Closes each end of a linear carriage, keeps the rod wipers in place and meets the end-stop bumper. Heights count from the beam's underside, widths from the centre plane.
- Carriage end: 78 wide, heights 30 to 53.5, M3 threads at ±23, height 44.75. Its middle is open: 44 wide up to height 38.5, 25 wide from there, 30 wide from 41.5 to 48.
- Two belt-tension screws stand out at ±11.5, height 44.75, with 5.5 mm heads ending 7 mm from the carriage. The cap must come off without touching them, and they must not reach the bumper.
- Two felts, 7 x 9.5 x 6 mm, occupy ±20 to ±27, heights 28.5 to 38, and press inward on the rods, which reach out to ±21.
- Beam: top at 37.5; a shoulder at 25.5, ±22.5 wide.
- Bumper: ±13 wide, heights 38.5 to 45.5, hitting with a mean of about 625 N, and more at the peak.
- Up to 10 mm thick. Light dust; 1,000 a year.

Pockets, recesses and holes in a small cover, 1,000 times a year, pay for a simple mould. The bumper hits where the carriage is open behind, so the cap must bridge up to 30 mm. That asks for glass-filled PA6, and for a test.

The cap is 8 mm thick, so the tension screws' heads end 1 mm inside its face. They pass through 6 mm holes, and the cap lifts off over them. On each side one recess holds such a head and the cap's own M3 screw, seated on a 2 mm wall. Between the recesses the face stays flat for the bumper. Crushed, the bumper can bulge into them and touch the heads, so the test must cover that too.

Two legs reach down beside the beam, 1 mm clear of rods and shoulder. Behind them are the felt pockets, 6 mm deep and open inward, so the felts can press on the rods.

Two cells behind the flat face avoid a thick lump that would sink. The outside tapers by 1° from the face on the carriage, where the mould parts.

The model, in CadQuery:

```python
"""End cap."""

import cadquery as cq

THREAD = {2.5: (0.45, 2.05, 2.7), 3: (0.5, 2.5, 3.4), 4: (0.7, 3.3, 4.5), 5: (0.8, 4.2, 5.5)}
DRAFT, ROOT_R = 1, 0.7  # mouldings: draft, and the radius of inside corners
BEAM_H = 37.5
TUNNEL_W, TUNNEL_Z = 44, BEAM_H + 1
TEE_Z = (41.5, 48)
JACK_Y = 11.5
JACK_Z = sum(TEE_Z) / 2
JACKS = [(-JACK_Y, JACK_Z), (JACK_Y, JACK_Z)]
CAP_T, CAP_W, CAP_Z, CAP_TOP, CAP_R, CAP_WALL = 8, 58, 26.5, 50.5, 5, 2
CAP_BEVEL = (3, 4)  # along the outer upper edge: back, down
CAP_CORE, CAP_CORE_Z = (4.8, 6.5), 43.75  # two cells behind the face that meets the bumper
CAP_SCREW_Y = 23
CAP_RECESS = 7.5
CAP_HOLE_D = 6  # the cap comes off over the jack screws' heads
FELT_Y, FELT_Z, FELT_T = (20, CAP_W / 2 - CAP_WALL), (CAP_Z + CAP_WALL, TUNNEL_Z - 0.5), CAP_T - CAP_WALL


def both_sides(half):
    """A closed outline from its half at positive Y."""
    return half + [(-y, z) for y, z in half[::-1]] + half[:1]


def core_pin(y, z, w, h, r, depth):
    """A drafted pocket of a moulding, with its floor's edges rounded."""
    outline = cq.Sketch().rect(w, h).vertices().fillet(r).reset()
    return (
        cq.Workplane("YZ", origin=(0, y, z))
        .placeSketch(outline)
        .extrude(depth, taper=DRAFT)
        .faces(">X")
        .edges()
        .fillet(ROOT_R)
    )


def cap_recess():
    """One recess seats the cap's own screw and takes the jack screw's head, over which it is open to the top."""
    low, inner = JACK_Z - CAP_RECESS / 2, JACK_Y - CAP_RECESS / 2
    outline = (
        cq.Sketch()
        .polygon([
            (inner, low),
            (CAP_SCREW_Y + CAP_RECESS / 2, low),
            (CAP_SCREW_Y + CAP_RECESS / 2, low + CAP_RECESS),
            (inner + CAP_RECESS, low + CAP_RECESS),
            (inner + CAP_RECESS, CAP_TOP + CAP_RECESS),
            (inner, CAP_TOP + CAP_RECESS),
            (inner, low),
        ])
        .vertices(cq.selectors.NearestToPointSelector((inner + CAP_RECESS, low + CAP_RECESS, 0)))
        .fillet(ROOT_R)
        .reset()
        .vertices("<Y or >X")
        .fillet(3)
        .reset()
    )
    return (
        cq.Workplane("YZ", origin=(CAP_T, 0, 0))
        .placeSketch(outline)
        .extrude(CAP_WALL - CAP_T, taper=DRAFT)
        .faces("<X")
        .edges()
        .fillet(ROOT_R)
        .mirror("XZ", union=True)
    )


def cap_body():
    """The end cap's outside; X counts from the carriage's end. Its flat face meets the bumper."""
    outline = (
        cq.Sketch()
        .polygon(both_sides([(TUNNEL_W / 2, TUNNEL_Z), (TUNNEL_W / 2, CAP_Z), (CAP_W / 2, CAP_Z), (CAP_W / 2, CAP_TOP)]))
        .vertices(">Y")
        .fillet(CAP_R)
        .reset()
        .vertices(cq.selectors.BoxSelector((-CAP_W, 0, -1), (CAP_W, TUNNEL_Z + 0.01, 1)))
        .fillet(ROOT_R)
        .reset()
    )
    bevel = (
        cq.Workplane("XZ")
        .polyline([(CAP_T, CAP_TOP - CAP_BEVEL[1]), (CAP_T, CAP_TOP), (CAP_T - CAP_BEVEL[0], CAP_TOP)])
        .close()
        .extrude(CAP_W, both=True)
    )
    return (
        cq.Workplane("YZ")
        .placeSketch(outline)
        .extrude(CAP_T, taper=DRAFT)
        .cut(bevel)
        .cut(cap_recess())
        .pushPoints(JACKS)
        .circle(CAP_HOLE_D / 2)
        .extrude(CAP_T, combine="cut")
        .pushPoints([(-CAP_SCREW_Y, JACK_Z), (CAP_SCREW_Y, JACK_Z)])
        .circle(THREAD[3][2] / 2)
        .extrude(2 * CAP_WALL, combine="cut")
    )


def cap_cores():
    """The cells behind the face, and the pockets for the felts."""
    cell = core_pin((CAP_CORE[0] + CAP_WALL) / 2, CAP_CORE_Z, *CAP_CORE, 1.2, CAP_T - CAP_WALL - ROOT_R)
    felt = core_pin(sum(FELT_Y) / 2, sum(FELT_Z) / 2, FELT_Y[1] - FELT_Y[0], FELT_Z[1] - FELT_Z[0], 1, FELT_T)
    return cell.union(felt).mirror("XZ", union=True)


result = cap_body().cut(cap_cores())
```
